A screwdriving head must sit at a fixed slant on a robot's tool flange.

- Flange: ISO 9409-1-40-4-M6, 50 mm outside, with a 25 mm recess 6 deep, four M6 threads 14 deep on a 40 circle, and a 6 mm dowel hole on the same circle, midway between two threads, on the side where the head's plate comes nearest the flange.
- The head's plate, 60 mm wide, is tilted 40° to the flange. The flange's axis meets it 90.6 mm from the flange face.
- From that point, measured along the plate toward the side nearer the flange, the plate has four M4 screws at -17.5 and +4.5 mm, ±24.5 mm across, and two 5 mm pins, one round and one diamond, at +26.5 mm, ±24 mm across.
- The head must come off and return to the same place without loosening the flange screws.
- Load: 13 N m, reversing. The arm's payload is 7 kg in all, so mass counts.
- 400 a year.

The slant can be had with one cut: 60 mm square 6061-T6 bar, sawn with a 40° mitre. Only the flange end and the slope are then milled. The block weighs about 0.8 kg, against more than 2 kg in steel, and is far stiffer than 13 N m requires.

At the flange end a 50 mm collar, 7 mm high, matches the flange. A spigot 4 mm high centres in the recess, and a 6 mm dowel hole sets the angle.

The M6 screws go in from the slope through 11 mm counterbores that stop 48 mm from the flange. M6 × 60 screws then reach 12 mm into its threads, and the heads lie sunk beneath the head's plate.

The slope has four M4 threads 12 mm deep, placed beyond the counterbores with 2.9 mm of wall between. Two pin holes, reamed 0.02 mm under size, keep their pins in the wedge, so the head returns to the same place.

The part in build123d (millimetres):

```python
"""Wedge. The flange's face lies at z = -100, and the wedge hangs below it. On the slope, x runs toward the side nearer the flange, and the flange's axis meets it at x = -122.5."""

import math
from collections import namedtuple
from dataclasses import dataclass, replace
from build123d import *

CUT = Mode.SUBTRACT
X, Y, Z = Vector(1, 0, 0), Vector(0, 1, 0), Vector(0, 0, 1)
PITCH = {3: 0.5, 4: 0.7, 5: 0.8, 6: 1.0, 8: 1.25, 10: 1.5, 12: 1.75, 16: 2.0}
CLEAR = {3: 3.4, 4: 4.5, 5: 5.5, 6: 6.6, 8: 9, 10: 11, 12: 13.5, 16: 17.5}
DOWEL = {3: 8, 4: 12, 5: 16, 6: 12, 8: 24, 10: 50, 16: 40}  # ISO 2338: length
SLIP = 0.04
LEAD_IN = 0.5
DRILL_POINT = 140


def polar(r, angle, about=(0, 0)):
    return about[0] + r * math.cos(math.radians(angle)), about[1] + r * math.sin(math.radians(angle))


def ring(count, pcd, first=None):
    return [polar(pcd / 2, (180 / count if first is None else first) + 360 * k / count) for k in range(count)]


def up(z, x=0, y=0):
    """A level face that looks up; its spots are (x, y)."""
    return Plane((x, y, z), X, Z)


def down(z, x=0, y=0):
    """A level face that looks down; its spots are (x, -y)."""
    return Plane((x, y, z), X, -Z)


def near(y, x=0, z=0):
    """A face that looks toward -y; its spots are (x, z)."""
    return Plane((x, y, z), X, -Y)


ONE = [(0, 0)]


@dataclass
class Holes:
    """Like holes in a face. kind: plain, tapped or reamed; sink: a counterbore (d, depth); above: metal over the face that it clears."""

    face: Plane
    spots: list
    d: float
    depth: float
    kind: str = "plain"
    blind: bool = False
    sink: tuple = (0, 0)
    above: float = 0
    fine: float = 0
    tip: float = DRILL_POINT

    @property
    def pitch(self):
        return self.fine or PITCH[self.d]

    @property
    def drill_d(self):
        return {"plain": self.d, "tapped": self.kind == "tapped" and round(self.d - self.pitch, 2), "reamed": round(self.d, 1) - (0.2 if self.d < 13 else 0.25)}[self.kind]

    @property
    def drill_depth(self):
        return self.depth + self.blind * {"plain": 0, "tapped": self.kind == "tapped" and 2 * self.pitch, "reamed": 1}[self.kind]

    @property
    def point(self):
        return self.drill_d / 2 / math.tan(math.radians(self.tip / 2))

    def seats(self, lift=0):
        return [self.face.location * Pos(u, v, lift - self.sink[1]) for u, v in self.spots]

    def threads(self):
        at = self.face.from_local_coords
        return [{"male": False, "d": self.d, "pitch": self.pitch, "from": list(at((u, v, 0))), "to": list(at((u, v, -self.depth)))} for u, v in self.spots]


def passing(face, spots, screw_d, depth, **more):
    return Holes(face, spots, CLEAR[screw_d], depth, **more)


def tapped(face, spots, d, depth, blind=True, **more):
    return Holes(face, spots, d, depth, "tapped", blind, **more)


def reamed(face, spots, d, depth, blind=True, **more):
    return Holes(face, spots, d, depth, "reamed", blind, **more)


def doweled(face, spots, d, **more):
    """Blind holes for half of a dowel."""
    return reamed(face, spots, d, DOWEL[d] / 2 + 1, **more)


def snug(holes, by=0.02):
    """The same holes, reamed under size for a pin that is pressed in."""
    return replace(holes, d=holes.d - by)


FLANGE_OUT = 100
WRIST_TILT = 40
Wave = namedtuple("Wave", "flange flange_z spigot spigot_z output out shaft shaft_z shoulder key hollow case_n case_pcd case_screw out_n out_pcd out_first out_screw dowel")
WAVE_6 = Wave(80, (0, 10), 62, (-21, 0), 64, 24, 10, -48.5, -33, 3, 0, 12, 73, 3, 6, 57, 0, 3, 3)
NOSE_END = 62
FLANGE_D = 50
FLANGE_PCD = 40
FLANGE_RECESS = (25, 6)
FLANGE_PIN = 6
FLANGE_T = FLANGE_OUT - NOSE_END - WAVE_6.out
FLANGE_TAPS = tapped(up(FLANGE_T), ring(4, FLANGE_PCD), 6, FLANGE_T, blind=False)
FLANGE_DOWEL = reamed(up(FLANGE_T), [(FLANGE_PCD / 2, 0)], FLANGE_PIN, 7)
TOOL_W = 60
TOOL_TOP = -146
WEDGE_COLLAR, WEDGE_SPIGOT, WEDGE_SEAT = 7, 4, 148
WEDGE_LONG = (TOOL_W / 2 * math.sin(math.radians(WRIST_TILT)) - TOOL_TOP) / math.cos(math.radians(WRIST_TILT))
WEDGE_SHORT = WEDGE_LONG - TOOL_W * math.tan(math.radians(WRIST_TILT))
WEDGE_HOLES = passing(down(-WEDGE_LONG), FLANGE_TAPS.spots, 6, WEDGE_LONG - FLANGE_OUT, sink=(11, WEDGE_LONG - WEDGE_SEAT))
WEDGE_DOWEL = reamed(up(-FLANGE_OUT), FLANGE_DOWEL.spots, FLANGE_PIN, 7)
WEDGE_SPOTS = [(x, y) for x in (-140, -118) for y in (-24.5, 24.5)]  # a key reaches them past the parts under the head's plate, so the head comes off whole
WEDGE_TAPS = tapped(Plane(Rot(0, -WRIST_TILT, 0) * down(TOOL_TOP).location), WEDGE_SPOTS, 4, 12)
WEDGE_PINS = doweled(WEDGE_TAPS.face, [(-96, -24), (-96, 24)], 5)


def polygon(points, at=Plane.XY):
    return at * Face(Wire.make_polygon([(u, v, 0) for u, v in points]))


def rod(d, start, end, at=Plane.XY, spots=ONE, mode=Mode.ADD):
    with Locations(*(at.location * Pos(u, v, (start + end) / 2) for u, v in spots)):
        Cylinder(d / 2, abs(end - start), mode=mode)


def prism(face, way, mode=Mode.ADD):
    extrude(face, way.length, dir=way.normalized(), mode=mode)


def drill(*sets):
    for h in sets:
        r, top = h.d / 2, h.above + 0.01
        mouth = [(h.sink[0] / 2, top), (h.sink[0] / 2, -h.sink[1]), (r, -h.sink[1])] if h.sink[0] else [(r, top)]
        if not h.blind:
            end = [(r, -h.depth - 0.5), (0, -h.depth - 0.5)]
        else:
            pilot = [(h.drill_d / 2, -h.depth), (h.drill_d / 2, -h.drill_depth)] if h.kind != "plain" else []
            end = [(r, -h.depth), *pilot, (0, -h.drill_depth - h.point)]
        cutter = Solid.revolve(polygon([(0, top), *mouth, *end], Plane.XZ), 360, Axis.Z)
        add([h.face.location * Pos(u, v) * cutter for u, v in h.spots], mode=CUT)


def at(face, spot=(0, 0), lift=0, turn=0):
    return face.location * Pos(*spot, lift) * Rot(0, 0, turn)


half, top = TOOL_W / 2, -FLANGE_OUT - WEDGE_COLLAR
with BuildPart() as part:
    prism(polygon([(-half, top), (-half, -WEDGE_LONG), (half, -WEDGE_SHORT), (half, top)], near(-half)), Y * TOOL_W)
    rod(FLANGE_D, top, -FLANGE_OUT)
    rod(FLANGE_RECESS[0] - SLIP, -FLANGE_OUT, WEDGE_SPIGOT - FLANGE_OUT)
    chamfer(part.edges().group_by(Axis.Z)[-1], LEAD_IN)
    drill(WEDGE_HOLES, WEDGE_DOWEL, WEDGE_TAPS, snug(WEDGE_PINS))

result = part.part
```
